The base of a 22 kg refrigerated centrifuge lifts it off the bench, lets in air for its condenser and houses a pull-out condensate tray; it is wiped with ethanol, and 3,000 are needed a year. In mm from rotor axis and bench, it meets four rubber feet, 20 across and 10 high, under M4 threads in the chassis floor (underside z 38) at (±118, -160) and (±118, 225), and at z 40 the case's 295×480 outline (y -205 to 275, the front bowed to a radius of 820, the corners rounded to 20) with a front panel 244 wide and 3 thick. The tray, 92×80 and 20 high, catches a drain at (-62, 35) that ends at z 32 and draws out to the left, four motor screws with 8 mm heads, 25 from the axis at (±17.7, ±17.7), are reached from below, and the condenser's air slots lie round (54, 146).

The plinth carries the machine, passes air and guides a tray, so it is one injection moulding in flame-retardant PC-ABS with 3 mm walls. Its sides lean in by 15° toward the bench.

Four hollow posts stand between feet and chassis. Each takes on average 22 x 9.81 / 4 = 54 N on about 62 mm², under 1 MPa. One long screw through each post clamps foot, plinth and chassis together.

Air enters by two floor openings of 90 x 70 mm, by a third along the front edge and by 25 front slots, 4.2 mm wide. The slots are open at their lower edge, so the mould forms them without a slide.

The tray runs on the floor at 9 mm, which leaves its rim 3 mm below the drain. Ribs 6 mm high guide it in an 80.6 mm bay and stop it at the inner end. Four 11 mm holes pass the motor's screw heads. Five ribs keep the front panel's foot from being pushed in.

CAD program (FreeCAD, mm):

```python
"""Plinth."""

import math
import FreeCAD as App
import Part
from FreeCAD import Vector


def polar(radius, angle):
    return radius * math.cos(math.radians(angle)), radius * math.sin(math.radians(angle))


SIDES = (1, -1)
WIDTH = 295
FRONT = -205
REAR = 275
WALL, DRAFT, CORNER, BOW = 3, 1, 20, 820
SOLE = 6
SEAM = 40
PANEL_HALF = 122
GAP = 0.5
PLINTH_SLOPE, SLOTS, SLOT_PITCH, SLOT_W = 15, 25, 8.1, 4.2
FEET, FOOT_H = [(s * 118, y) for s in SIDES for y in (-160, 225)], 10
TRAY_X = (-138, -46)
TRAY_W = 80
SHEET = 2
CLEAR = 4.5
FLOOR = SEAM
DRAIN_AT = (-62, 35)
MOTOR_HOLES, ACCESS_D = [polar(25, 45 + k * 90) for k in range(4)], 11  # unscrewed from below, the motor lifts out through the bowl


def bowed(half, front, rear, bow, z):
    """A plan with a bowed front."""
    corner = front + bow - math.sqrt(bow ** 2 - half ** 2)
    sides = Part.makePolygon([Vector(half, corner, z), Vector(half, rear, z), Vector(-half, rear, z), Vector(-half, corner, z)])
    arc = Part.Arc(Vector(-half, corner, z), Vector(0, front, z), Vector(half, corner, z)).toShape()
    return Part.Wire(sides.Edges + [arc])


def rounded(x, y, length, width, r, z):
    """A rectangle about (x, y) with round corners."""
    arcs = []
    for sx, sy, start in ((1, -1, -90), (1, 1, 0), (-1, 1, 90), (-1, -1, 180)):
        centre = Vector(x + sx * (length / 2 - r), y + sy * (width / 2 - r), z)
        arcs.append([centre + Vector(*polar(r, start + a), 0) for a in (0, 45, 90)])
    edges = []
    for arc, following in zip(arcs, arcs[1:] + arcs[:1]):
        edges.append(Part.Arc(*arc).toShape())
        edges.append(Part.makeLine(arc[2], following[0]))
    return Part.Wire(edges)


def drafted(x, y, length, width, z, height, taper):
    """A block about (x, y) that narrows upwards by its taper."""
    wires = []
    for h in (0, height):
        d = h * math.tan(math.radians(taper))
        a, b = length / 2 - d, width / 2 - d
        wires.append(Part.makePolygon([Vector(x + i * a, y + j * b, z + h) for i, j in ((-1, -1), (1, -1), (1, 1), (-1, 1), (-1, -1))]))
    return Part.makeLoft(wires, True, True)


def rib(root, tip, *corners):
    """A moulded rib through corners (y, z), which thins from the height of its root to that of its tip."""
    side = Part.makePolygon([Vector(-2, y, z) for y, z in corners + corners[:1]])
    section = Part.makePolygon([Vector(x, 0, z) for x, z in ((-1.1, root), (1.1, root), (0.8, tip), (-0.8, tip), (-1.1, root))])
    return Part.Face(side).extrude(Vector(4, 0, 0)).common(Part.Face(section).extrude(Vector(0, WIDTH, 0)))


def case_plan(r, z):
    """The plan of the case at height z, where its corners have radius r."""
    x = WIDTH / 2 - CORNER
    front = FRONT + BOW - math.sqrt((BOW - CORNER) ** 2 - x ** 2)
    rear = REAR - CORNER
    bend = math.degrees(math.asin(x / (BOW - CORNER))) - 90

    def at(side, y, angle):
        dx, dy = polar(r, angle)
        return Vector(side * (x + dx), y + dy, z)

    return Part.Wire([
        Part.Arc(at(-1, front, bend), Vector(0, FRONT + CORNER - r, z), at(1, front, bend)).toShape(),
        Part.Arc(at(1, front, bend), at(1, front, bend / 2), at(1, front, 0)).toShape(),
        Part.makeLine(at(1, front, 0), at(1, rear, 0)),
        Part.Arc(at(1, rear, 0), at(1, rear, 45), at(1, rear, 90)).toShape(),
        Part.makeLine(at(1, rear, 90), at(-1, rear, 90)),
        Part.Arc(at(-1, rear, 90), at(-1, rear, 45), at(-1, rear, 0)).toShape(),
        Part.makeLine(at(-1, rear, 0), at(-1, front, 0)),
        Part.Arc(at(-1, front, 0), at(-1, front, bend / 2), at(-1, front, bend)).toShape(),
    ])


def plinth_form(inset=0):
    bottom = SOLE + inset
    r = CORNER - inset
    foot_r = r - (SEAM - bottom) * math.tan(math.radians(PLINTH_SLOPE))
    form = Part.makeLoft([case_plan(foot_r, bottom), case_plan(r, SEAM)], True, True)
    return form.makeFillet(7 - inset, [e for e in form.Edges if e.CenterOfMass.z < bottom + 0.01])


def tray_bay():
    return drafted(TRAY_X[1] - 60, DRAIN_AT[1], 120, TRAY_W + 0.6, SOLE + WALL, SEAM, -DRAFT)


reach = (SLOTS // 2 + 0.5) * SLOT_PITCH
plinth = plinth_form().cut(plinth_form(WALL))

# air inlets
d = 7 * math.tan(math.radians(2))
inlets = [Part.makeLoft([bowed(reach - 2, FRONT + 10, -165, BOW, SOLE),
                         bowed(reach - 2 - d, FRONT + 10 + d, -165 - d, BOW - d, SOLE + 7)], True, True)]
for x in (-50, 50):
    inlets.append(Part.makeLoft([rounded(x, 150, 90, 70, 8, SOLE),
                                 rounded(x, 150, 90 - 2 * d, 70 - 2 * d, 8 - d, SOLE + 7)], True, True))
plinth = plinth.cut(inlets)

# the arched comb of slots
y = FRONT + 25
base = Part.makePolygon([Vector(-reach + 2.5, y, SOLE + 2), Vector(-reach + 2, y, 0), Vector(reach - 2, y, 0), Vector(reach - 2.5, y, SOLE + 2)])
arch = Part.Arc(Vector(reach - 2.5, y, SOLE + 2), Vector(0, y, SOLE + 7), Vector(-reach + 2.5, y, SOLE + 2)).toShape()
comb = Part.Face(Part.Wire(base.Edges + [arch])).extrude(Vector(0, -30, 0))
slots = []
for k in range(SLOTS):
    x = (k - SLOTS // 2) * SLOT_PITCH
    top = SOLE + 14 - 8 * (x / reach) ** 2
    corners = [(x - SLOT_W / 2 - 0.6, 5), (x + SLOT_W / 2 + 0.6, 5), (x + SLOT_W / 2, top), (x - SLOT_W / 2, top)]
    slot = Part.Face(Part.makePolygon([Vector(a, y, b) for a, b in corners + corners[:1]])).extrude(Vector(0, -30, 0))
    slots.append(slot.makeFillet(1.7, [e for e in slot.Edges if e.CenterOfMass.z > top - 0.01 and abs(e.Length - 30) < 0.01]))
comb = comb.multiFuse(slots).removeSplitter()
plinth = plinth.cut(comb)

# the panel's seams run on
core = plinth_form(0.8)
seams = [drafted(s * (PANEL_HALF + GAP / 2), FRONT + 12, 1.6, 24, SOLE, SEAM - SOLE + 1, 0.6).cut(core) for s in SIDES]
plinth = plinth.cut(seams).removeSplitter()

# posts that carry the chassis
posts, bores = [], []
for x, y in FEET:
    posts.append(Part.makeCone(13.8, 13.6, FOOT_H + WALL - SOLE - 1, Vector(x, y, SOLE + 1)))
    posts.append(Part.makeCone(5.4, 5.1, FLOOR - SHEET - FOOT_H - WALL, Vector(x, y, FOOT_H + WALL)))
    bores.append(Part.makeCone(11, 10.8, FOOT_H - SOLE, Vector(x, y, SOLE)))
    bores.append(Part.makeCone(CLEAR / 2, CLEAR / 2 + 0.3, FLOOR - FOOT_H, Vector(x, y, FOOT_H)))
plinth = plinth.multiFuse(posts).removeSplitter().cut(bores)

# ribs that guide and stop the tray
guides = drafted(TRAY_X[1] + 2 - 42, DRAIN_AT[1], 84, TRAY_W + 4.6, SOLE + WALL, 6, DRAFT)
plinth = plinth.fuse(guides).removeSplitter().cut(tray_bay())

plinth = plinth.cut([Part.makeCylinder(ACCESS_D / 2, 12, Vector(x, y, SOLE - 6)) for x, y in MOTOR_HOLES])

# ribs behind the panel's foot
panel_rib = rib(24, SEAM + 6, (6, 25), (7.6, 25), (7.2, SEAM + 5), (WALL + 0.5, SEAM + 5), (WALL + 0.2, SEAM), (2, SEAM))
panel_rib = panel_rib.translated(Vector(0, FRONT, 0))
ribs = [panel_rib.rotated(Vector(0, FRONT + BOW, 0), Vector(0, 0, 1), 3 * k) for k in range(-2, 3)]
plinth = plinth.multiFuse(ribs).removeSplitter()

result = plinth
Part.show(result)
```
